- This part takes 205 W from a processor's lid and passes it to three heat pipes and an aluminium base above.
- Lid contact: 70 mm along the air by 47 mm across, centred, through thermal grease; flat within 0.1 mm.
- Pipes: soldered on top, their flat undersides 1.4 mm above the base's underside, with 0.1 mm for solder. The outer two reach 27 mm from the centre across the air and 34 mm along it. The middle one is 80 mm long.
- The face must stand at least 0.2 mm below the base's underside, so that the base never touches the lid.
- Room: 60 x 78 mm between the base's fixing points.
- Load: 1,300 N, spread over the lid.
- Soldering heats the whole assembly to about 170 °C and may bow it.
- Yearly need: 20,000.

Copper conducts about twice as well as the aluminium base, so it spreads the chip's heat sideways before the pipes take it, and it solders without plating. The plate is 72 mm long to cover the 70 mm contact. Its 54 mm width comes from the outer pipes, which reach 27 mm each side, not from the lid.

The pipes' undersides less the solder leave 1.3 mm above the base's underside. A 1.6 mm plate therefore stands 0.3 mm proud, enough for a cutter to face the copper without touching the base. At 205 W over 70 x 47 mm, the heat loses only about 0.3 K through the thickness.

I blank it from 1.9 mm strip, with corners of 5 mm radius. The extra 0.3 mm is fly-cut off after soldering, when the stack is cold, because a face finished earlier would keep whatever bow the furnace leaves.

The part in FreeCAD (millimetres):

```python
"""Contact plate."""

import FreeCAD as App
import Part
from FreeCAD import Vector

PLATE_W, PLATE_L, PLATE_T, PLATE_R = 54, 72, 1.6, 5  # covers the LGA4189 processor's lid; its face is fly-cut after soldering

plate = Part.makeBox(PLATE_W, PLATE_L, PLATE_T, Vector(-PLATE_W / 2, -PLATE_L / 2, 0))
upright_edges = [e for e in plate.Edges if abs(e.tangentAt(e.FirstParameter).z) > 0.99]
plate = plate.makeFillet(PLATE_R, upright_edges)

result = plate
Part.show(result)
```
